- Carries a driven rear wheel and its brake disc on a fixed spindle, and takes the drive from a half shaft. 200 a year.
- Axial positions run outward from the tyre's middle plane.
- Bearings: two taper rollers 55 x 90 x 23, at -19 to 4 and 26 to 49. Seal 90 outside, 10 wide, from -31.
- Brake disc: 16 thick, from -31 to -15, bore 126, twelve M8 screws on a 140 circle.
- Wheel: seats at 41, pilot bore 160, six M14 press-in studs on 205.
- Half shaft: flange seats at 66, six M12 screws and two 16 mm dowels on 125; the dowels reach 18 into the hub.
- The caliper leaves a diameter of 180 free as far as 8; beyond it the rim leaves 297.
- Peak torque 3,240 N m, wheel load about 12 kN, 205 rpm, outdoors.

The steps between spigot, barrel and wheel flange decide the process. A steel bar of 240 x 97 weighs 34 kg, and the finished hub about 11. At 200 a year a simple pattern pays, so the hub is sand-cast in ductile iron and turned in two set-ups.

Both bearing cups press into 89.92 bores against a land 22 wide, which sets their distance. The barrel is 160 across and clears the caliper by 10. The wheel flange is 240 across and 15 thick, which leaves 10.5 of iron outside the stud holes.

The dowels carry the torque: 3,240 / 0.125 = 26 kN each, or 90 MPa on 16 x 18 mm of iron. The M12 screws then only clamp. About 9 mm of iron remains on both sides of each dowel hole. The nose, turned to 159.8, centres the wheel.

The model, in CadQuery:

```python
"""Rear hub."""

import cadquery as cq

SIDES = (1, -1)  # the two dowels lie opposite each other
PITCH = {8: 1.25, 12: 1.75}
WHEEL_CIRCLE = 205
PILOT = 160
BARREL = 160
DISC_CIRCLE = 140
DISC_SCREWS = 12
HUB_IN = -31
DISC_T = 16
INNER_BEARING_U = -19
OUTER_BEARING_U = 26
WHEEL_U = 41
HUB_OUT = 66
FLANGE_T = 15
BEARING_OD = 90
BEARING_W = 23
DRIVE_CIRCLE = 125
DRIVE_DOWEL_D = 16
DRIVE_DOWELS = [(s * DRIVE_CIRCLE / 2, 0) for s in SIDES]


def level(body, z):
    """The body with a horizontal workplane at height z, centred on the axle."""
    return body.copyWorkplane(cq.Workplane("XY", origin=(0, 0, z)))


def tapped(body, d, circle, count, start, end):
    """Blind tapped holes, drilled three pitches deeper than the thread."""
    deeper = 3 * PITCH[d] * (1 if end > start else -1)
    for diameter, depth in ((d, end - start), (d - PITCH[d], end - start + deeper)):
        body = level(body, start).polarArray(circle / 2, 30, 360, count).circle(diameter / 2).cutBlind(depth)
    return body


def hub_profiles():
    """Outside and bore of a hub as (radius, z), from its inner end outward."""
    spigot = DISC_CIRCLE / 2 - 7.03
    barrel = BARREL / 2
    flange = (WHEEL_CIRCLE + 35) / 2
    nose = PILOT / 2 - 0.1
    seat = BEARING_OD / 2 - 0.04  # the cups are pressed in
    outside = [(spigot - 1, HUB_IN), (spigot, HUB_IN + 1), (spigot, HUB_IN + DISC_T), (barrel, HUB_IN + DISC_T), (barrel, WHEEL_U - FLANGE_T), (flange, WHEEL_U - FLANGE_T),
               (flange, WHEEL_U), (nose, WHEEL_U), (nose, HUB_OUT - 1), (nose - 1, HUB_OUT)]
    land = INNER_BEARING_U + BEARING_W
    bore = [(seat + 1, HUB_IN), (seat, HUB_IN + 1), (seat, land), (seat - 5, land), (seat - 5, OUTER_BEARING_U), (seat, OUTER_BEARING_U), (seat, HUB_OUT - 1), (seat + 1, HUB_OUT)]
    return outside, bore


def hub():
    outside, bore = hub_profiles()
    body = cq.Workplane("XZ").polyline(outside + bore[::-1]).close().revolve(360, (0, 0, 0), (0, 1, 0))
    body = level(body, WHEEL_U).polarArray(WHEEL_CIRCLE / 2, 0, 360, 6).circle(14 / 2).cutBlind(-FLANGE_T)
    return tapped(body, 8, DISC_CIRCLE, DISC_SCREWS, HUB_IN + DISC_T, HUB_IN + DISC_T + 17)


def make_rear_hub():
    part = hub()
    part = tapped(part, 12, DRIVE_CIRCLE, 6, HUB_OUT, HUB_OUT - 22)
    return level(part, HUB_OUT).pushPoints(DRIVE_DOWELS).circle(DRIVE_DOWEL_D / 2).cutBlind(-25)


result = make_rear_hub()
```
